The rear of a robot's balancer barrel needs a lid, 800 a year, that keeps coolant out and helps at assembly. About the barrel's axis the flange has eight M12 threads on a 192 mm radius from 22.5°, and an O-ring of 356 mm inner diameter in its face. The flange is an octagon 418 mm across flats, but its top side lies only 192 mm above the axis because the robot's arm passes there. While the lid is fitted, a press must reach through it to hold a spring-loaded piston. Afterwards four M12 screws on a 75 mm radius push the piston away with 3.5 kN each until the rod lines up with the robot's arm, and are removed only once it is pinned there. A round cap with an O-ring of 176 mm inner diameter, held by four M6 screws on a 104 mm radius at 45°, covers the middle. The M6 threads lie outside that ring, so the screws are set with a threadlocker that also seals.

In service the springs pull on the rod and leave the lid alone; its real load is the 14 kN from the jacking screws. A flat 9.53 mm plate of S235, cut by laser, gives them five turns of thread and gives the O-ring a flat face.

The 90 mm hole lets the press through. The jacking threads and the four M6 threads for the cap are tapped in the same plate, so no nuts are needed inside.

The outline follows the flange 2 mm inside its edge. On the lowered top side that leaves a web of only 5.9 mm outside two of the 13.5 mm holes. The screw heads still bear fully there, so I accept it. The edge is broken and the plate powder coated.

Whenever the rod is unpinned, the springs press the piston on the lid with about 12 kN, so undoing the eight M12 screws would throw off the lid. The piston jumps after it by less than 20 mm if the eye is still on the rod's front end, as that strikes the barrel's rod guide; with the eye unscrewed the springs push some 200 mm and throw out the piston too. A plain lid shows nothing of this, so it carries a coolant-proof label of 100 by 40 mm: "Springs under load. Hold the piston with a press before removing this lid." The label is stuck on after coating, level and with its middle 150 mm below the axis, where it clears the 232 mm cap and the heads of the lid's screws by at least 14 mm.

The model, in FreeCAD:

```python
"""Balancer lid. It lies on the barrel's flange at z = 0; z runs outward along the barrel's axis, and y is up."""

import math
import FreeCAD as App
import Part
from FreeCAD import Vector

CLEARANCE = {3: 3.4, 4: 4.5, 5: 5.5, 6: 6.6, 8: 9, 10: 11, 12: 13.5, 16: 17.5, 20: 21}


def polar(r, angle):
    return r * math.cos(math.radians(angle)), r * math.sin(math.radians(angle))


def ring(r, count, start=0):
    return [polar(r, start + 360 * k / count) for k in range(count)]


LID_BOLTS = ring(192, 8, 22.5)
CAP_BOLTS = ring(104, 4, 45)
LID_SHEET, LID_INSET, LID_HOLE = 9.53, 2, 90
LID_TOP = 192 - LID_INSET  # the octagon's top side is set down, as the arm's back lies over it
LID_RADIUS = 226 - LID_INSET / math.cos(math.radians(22.5))  # to the octagon's corners
LID_OUTLINE = [Vector(a + math.copysign(max(b - LID_TOP, 0), a), min(b, LID_TOP), 0) for a, b in ring(LID_RADIUS, 8, 22.5)]
LID_THREADS = [(6, CAP_BOLTS), (12, ring(75, 4))]  # nominal diameter, right through the sheet
# After coating, a warning label of 100 x 40 is stuck on the outer face with its middle at (0, -150)

outline = Part.makePolygon(LID_OUTLINE + LID_OUTLINE[:1])
lid = Part.Face(outline).extrude(Vector(0, 0, LID_SHEET))
corners = [e for e in lid.Edges if e.BoundBox.ZLength > LID_SHEET / 2]
lid = lid.makeFillet(60 - LID_INSET, corners)

holes = [(LID_HOLE, [(0, 0)]), (CLEARANCE[12], LID_BOLTS)] + LID_THREADS
tools = [Part.makeCylinder(d / 2, LID_SHEET + 2, Vector(x, y, -1)) for d, spots in holes for x, y in spots]

result = lid.cut(tools)
Part.show(result)
```
